- Sixty a year are needed of this wheel centre, which joins a rubber tyre to the stub axle of a small crawler.
- Datum: the axle's end face; sizes count inboard in mm.
- The axle ends in a square of 8.97 with R1.6 corners, full over its last 7 mm, and has an M5 thread in its end. Behind the square the axle is necked within the square's outline, and from 8.4 inboard it widens to 12 mm.
- A fixed bearing boss, 32 mm across, surrounds the axle from 10 inboard. The chassis wall stands at 29.
- The tyre is moulded on: 60 mm inside, 100 outside, 26 wide, from 4 outboard of the datum to 22 inboard. It must not creep sideways.
- Worst load: 7 N·m of torque, 150 N radial, 100 N sideways at the tyre's foot.
- The wheel comes off with one hand tool.
- Melt water, dust and cold.

A hub this shape is mostly a turned cup, so it is turned from aluminium 6061-T6, and the square and the hollow round it are milled.

The outside is 60 mm and runs from 4 mm outboard to 28 inboard, 1 mm short of the chassis wall. A groove 10 mm wide and 1.5 deep lies under the tyre's middle; the rubber fills it and can't creep sideways.

Inside, a 50 mm recess swallows the 32 mm bearing boss with 9 mm of room all round. It leaves 3.5 mm of metal under the tyre's groove. A 22 mm boss holds the 9 mm square hole, 8.3 deep, with R1.6 corners that a 3 mm cutter can leave. Four half flats, 2.9 wide and 7 long, take 7 N·m at about 90 MPa.

The 4 mm floor rests on the axle's end and is countersunk for one M5 screw, which lies flush with the wheel's face.

The model, in CadQuery:

```python
"""Hub. It lies along z, which counts outboard from the crawler's middle; the axle's end face, the brief's datum, is at z = 99."""

import cadquery as cq

CLEAR = {2: 2.4, 2.5: 2.9, 3: 3.4, 4: 4.5, 5: 5.5}  # ISO 273, medium
SINK = {3: 6.72, 4: 8.96, 5: 11.2}  # ISO 10642 heads
LEAD_IN = 0.5
TYRE_W = 26
HUB_D = 60
HUB_IN = 71
WHEEL_OUT = 103
HUB_SEAT_X = 90.7
AXLE_END = 99
WHEEL_SQUARE, WHEEL_SQUARE_R = 9, 1.6
HUB_RECESS_D, HUB_BOSS_D, HUB_GROOVE = 50, 22, (57, 10)

TYRE_MID = WHEEL_OUT - TYRE_W / 2


def level(z):
    """A workplane across the axis at height z."""
    return cq.Workplane("XY", origin=(0, 0, z))


wheel_square = cq.Sketch().rect(WHEEL_SQUARE, WHEEL_SQUARE).vertices().fillet(WHEEL_SQUARE_R)

# keys the tyre
groove = (
    level(TYRE_MID - HUB_GROOVE[1] / 2)
    .circle(HUB_D / 2 + 5)
    .circle(HUB_GROOVE[0] / 2)
    .extrude(HUB_GROOVE[1])
)

hub = (
    level(HUB_IN)
    .circle(HUB_D / 2)
    .extrude(WHEEL_OUT - HUB_IN)
    .faces("<Z")
    .edges()
    .chamfer(LEAD_IN)
    .cut(groove)
    .cut(level(HUB_IN).circle(HUB_RECESS_D / 2).extrude(HUB_SEAT_X - HUB_IN))
    .cut(level(HUB_SEAT_X).circle(HUB_RECESS_D / 2).circle(HUB_BOSS_D / 2).extrude(AXLE_END - HUB_SEAT_X))
    .cut(level(HUB_SEAT_X).placeSketch(wheel_square).extrude(AXLE_END - HUB_SEAT_X))
    .faces(">Z")
    .workplane(origin=(0, 0, WHEEL_OUT))
    .cskHole(CLEAR[5], SINK[5], 90)
)

result = hub
```
